- Takes up the backlash in a robot's forearm roll drive: it sits beside the main wheel, is turned slightly against it and then clamped.
- Datum: the joint face with the main wheel, which has 72 teeth of module 1.5.
- Both mesh with one 18-tooth pinion, 67.5 mm from the axis. Its teeth reach 17 mm past the datum.
- The spindle's pilot, 56.96 mm, passes through and ends at 22 mm.
- The main wheel has six 6.6 mm screw holes on an 82 mm circle, each in line with the middle of a tooth.
- The mesh has 0.06 mm of backlash, which is to be set to 0.015.
- This wheel drives in one direction, with up to 110 N m.
- It runs in oil.
- Make 1,500 a year.

To share the pinion, this wheel needs the same 72 teeth of module 1.5. Its face is 16 mm wide and ends 1 mm before the pinion's teeth do.

At 110 N m the teeth carry 110 / 0.054 = 2.0 kN, or roughly 200 MPa at the root. Hobbed and case-hardened 16MnCr5 bears that and resists wear.

Six M6 threads match the main wheel's holes. Setting the mesh takes a turn of only 0.048°, or 0.03 mm at the screws, well within their play. At 14 kN each and a friction of 0.1, the screws hold 6 × 14 × 0.1 × 41 = 344 N m, three times the peak, so no dowel is needed.

Only the first 7 mm of the bore are ground to 57 mm to centre the wheel on the spindle. The rest is opened to 64 mm.

The model, in build123d:

```python
"""Counter wheel. The joint face with the main wheel is at z = 58, and the wheel reaches from there toward +Z."""

import math
from collections import namedtuple
from build123d import *

LEAD_IN = 0.5
PITCH = {3: 0.5, 4: 0.7, 5: 0.8, 6: 1, 8: 1.25, 10: 1.5, 12: 1.75, 16: 2}  # ISO 261, coarse
CUT = Mode.SUBTRACT


def polar(radius, angle, centre=(0, 0)):
    return centre[0] + radius * math.cos(math.radians(angle)), centre[1] + radius * math.sin(math.radians(angle))


def ring(pcd, count, start=0, centre=(0, 0)):
    return [polar(pcd / 2, start + 360 * k / count, centre) for k in range(count)]


def swung(places, angle, centre=(0, 0)):
    """Spots or circles turned about the origin, then moved to a centre."""
    c, s = polar(1, angle)
    return [(centre[0] + a * c - b * s, centre[1] + a * s + b * c, *rest) for a, b, *rest in places]


def point(side, spot, level):
    """A spot is (y, z) across X, (x, z) across Y and (x, y) across Z; the level lies along that axis. An angle is the side +X, turned about Z; a rotation is +Z, turned by it."""
    a, b = spot
    if isinstance(side, Location):
        return (side * Pos(a, b, level)).position
    if not isinstance(side, str):
        return Vector(*swung([(level, a)], side)[0], b)
    return Vector({"X": (level, a, b), "Y": (a, level, b), "Z": (a, b, level)}[side[-1]])


def way(side):
    return point(side, (0, 0), -1 if side in ("-X", "-Y", "-Z") else 1)


def rising(side):
    """The way in which a side's levels grow."""
    return point(side, (0, 0), 1)


def plane(side, spot=(0, 0), level=0):
    return Plane(point(side, spot, level), point(side, (1, 0), 0), way(side))


def on(side, spot=(0, 0), level=0):
    """The place of a piece whose Z points to that side."""
    return plane(side, spot, level).location


def arcs(circles):
    """Start, middle and end of each arc of a taut band round circles (a, b, r), counter-clockwise; a negative radius is a hollow."""
    normals = []
    for (a, b, r), (c, d, s) in zip(circles, circles[1:] + circles[:1]):
        normals.append(math.degrees(math.atan2(d - b, c - a) - math.acos((r - s) / math.hypot(c - a, d - b))))
    found = []
    for (a, b, r), start, end in zip(circles, normals[-1:] + normals, normals):
        turn = (end - start) % 360 if r > 0 else -((start - end) % 360)
        found.append([polar(r, start + turn * part, (a, b)) for part in (0, 0.5, 1)])
    return found


def band(axis, circles, level):
    """The face inside that band, across an axis."""
    if len(circles) == 1:
        return Face(Wire.make_circle(circles[0][2], plane(axis, circles[0][:2], level)))
    corners = [[point(axis, p, level) for p in arc] for arc in arcs(circles)]
    edges = []
    for arc, following in zip(corners, corners[1:] + corners[:1]):
        if (arc[0] - arc[2]).length > 1e-6:
            edges.append(Edge.make_three_point_arc(*arc))
        edges.append(Edge.make_line(arc[2], following[0]))
    return Face(Wire(edges))


def pad(axis, circles, start, end, mode=Mode.ADD):
    extrude(band(axis, circles, start), end - start, dir=rising(axis), mode=mode)


def spun(axis, profile, spot=(0, 0), mode=Mode.ADD):
    """A revolve of a closed profile of (radius, level) or (radius, level, fillet)."""
    wire = Wire.make_polygon([point(axis, (spot[0] + p[0], spot[1]), p[1]) for p in profile])
    section = Face(wire)
    for r, level, *radius in profile:
        if radius:
            corner = section.vertices().sort_by_distance(point(axis, (spot[0] + r, spot[1]), level))[0]
            section = section.fillet_2d(radius[0], [corner])
    revolve(section, Axis(point(axis, spot, 0), way(axis)), mode=mode)


Cut = namedtuple("Cut", "kind name where d top floor cored pitch", defaults=[0])


def tapped(name, spots, d, top, floor, pitch=None):
    return Cut("tap", name, spots, d, top, floor, 0, pitch or PITCH[d])


def pilot_hole(cut):
    """Diameter and full depth of the drilled hole under a cut."""
    depth = abs(cut.top - cut.floor)
    if cut.kind == "tap":
        return round(cut.d - cut.pitch, 1), depth + 3 * cut.pitch
    return round(cut.d, 1) - 0.15 if cut.kind == "ream" else cut.d, depth


def hole_tool(cut):
    """What a round cut takes away, from z = 0 downward."""
    r, depth = cut.d / 2, abs(cut.top - cut.floor)
    wall = [(r + LEAD_IN, 0), (r, -LEAD_IN), (r, -depth)] if cut.kind == "seat" else [(r, 0), (r, -depth)]
    tip = -depth
    if cut.kind in ("drill", "tap", "ream"):
        core, deep = pilot_hole(cut)
        wall += [(core / 2, -depth), (core / 2, -deep)] if deep > depth else []
        tip = -deep - core / 2 * math.tan(math.radians(20))
    return Solid.revolve(Face(Wire.make_polygon([(x, 0, z) for x, z in [(0, 0), *wall, (0, tip)]])), 360, Axis.Z)


def machine(cuts):
    """Takes the cuts of each side from the piece that is being built."""
    for side, listed in cuts.items():
        for cut in listed:
            if cut.kind in ("face", "pocket"):
                pad(side, cut.where, cut.top, cut.floor, CUT)
            elif cut.kind == "spigot":
                lead = math.copysign(LEAD_IN, cut.floor - cut.top)
                spun(side, [(cut.d / 2 - LEAD_IN, cut.top), (cut.d / 2, cut.top + lead), (cut.d / 2, cut.floor), (cut.cored / 2, cut.floor), (cut.cored / 2, cut.top)], mode=CUT)
            elif cut.kind == "chamfer":
                start, end = (point(side, spot, cut.top) for spot in cut.where)
                corners = [Plane(start, way(side), end - start).from_local_coords(p) for p in ring(2 * abs(cut.top - cut.floor), 4)]
                add(Solid.extrude(Face(Wire.make_polygon(corners)), end - start), mode=CUT)
            else:
                tool = hole_tool(cut)
                add([on(side, spot, cut.top) * tool for spot in cut.where], mode=CUT, clean=False)


def contour(steps, sign=1):
    """The (radius, z) corners of steps [z, d, z, d, ... z] with a lead-in on each edge; sign -1 for a bore."""
    levels, sizes, found = steps[::2], steps[1::2], []
    for k, d in enumerate(sizes):
        for end, inward in ((levels[k], 1), (levels[k + 1], -1)):
            beyond = sizes[:k] if inward > 0 else sizes[k + 1:]
            proud = d and all(size and sign * (d - size) > 2.5 * LEAD_IN for size in beyond)
            found += [(d / 2 - sign * LEAD_IN, end), (d / 2, end + inward * LEAD_IN)][::inward] if proud else [(d / 2, end)]
    return found


def stepped(outside, inside=None):
    """A turned shape along Z."""
    spun("Z", contour(outside) + contour(inside or [outside[0], 0, outside[-1]], -1)[::-1])


PRESSURE_ANGLE = math.radians(20)
BACKLASH = 0.02
Teeth = namedtuple("Teeth", "module count start end backlash", defaults=[BACKLASH])


def half_tooth(radius, module, count, shift, backlash):
    """Half the angle that an involute tooth takes up at a radius, in degrees."""
    base = module * count / 2 * math.cos(PRESSURE_ANGLE)
    roll = math.acos(min(base / radius, 1))
    thick = math.pi / 2 + 2 * shift * math.tan(PRESSURE_ANGLE) - backlash
    return math.degrees(thick / count + math.tan(PRESSURE_ANGLE) - PRESSURE_ANGLE - math.tan(roll) + roll)


def tip_d(teeth):
    return teeth.module * (teeth.count + 2)


def hobbed(teeth):
    """Cuts the gaps of a spur gear; a tooth points along X."""
    module, count, start, end, backlash = teeth
    pitch, step = module * count / 2, 360 / count
    root, out = pitch - 1.25 * module, pitch + 1.25 * module
    low = max(root, pitch * math.cos(PRESSURE_ANGLE))
    radii = (low, (low + out) / 2 - 0.1 * module, out)
    one = [polar(r, half_tooth(r, module, count, 0, backlash)) for r in (root, *radii)]
    two = [polar(r, step - half_tooth(r, module, count, 0, backlash)) for r in (root, *radii)]
    with BuildSketch(Plane.XY.offset(start)) as gap:
        with BuildLine():
            ThreePointArc(*one[1:])
            Line(one[-1], two[-1])
            ThreePointArc(*two[1:])
            Polyline(*([two[1], two[0], one[0], one[1]] if low > root else [two[1], one[1]]))
        make_face()
    cutter = Solid.extrude(gap.sketch.face(), (0, 0, end - start))
    add([Rot(0, 0, k * step) * cutter for k in range(count)], mode=CUT, clean=False)


ROLL_TEETH, ROLL_PINION_TEETH = Teeth(1.5, 72, 42, 58), Teeth(1.5, 18, 41, 75)
SPINDLE_PILOT = 57
COUNTER_SPOTS = ring(82, 6, 30)
COUNTER_TEETH = ROLL_TEETH._replace(start=ROLL_TEETH.end, end=ROLL_PINION_TEETH.end - 1)
COUNTER_WHEEL_STEPS = [COUNTER_TEETH.start, tip_d(COUNTER_TEETH), COUNTER_TEETH.end], [COUNTER_TEETH.start, SPINDLE_PILOT, COUNTER_TEETH.start + 7, 64, COUNTER_TEETH.end]
COUNTER_WHEEL_HOLES = {"-Z": [tapped("clamp screws", COUNTER_SPOTS, 6, COUNTER_TEETH.start, COUNTER_TEETH.end + 2)]}
steps = COUNTER_WHEEL_STEPS
teeth = COUNTER_TEETH
holes = COUNTER_WHEEL_HOLES

with BuildPart() as piece:
    stepped(*steps)
    hobbed(teeth)
    machine(holes)

result = piece.part
```
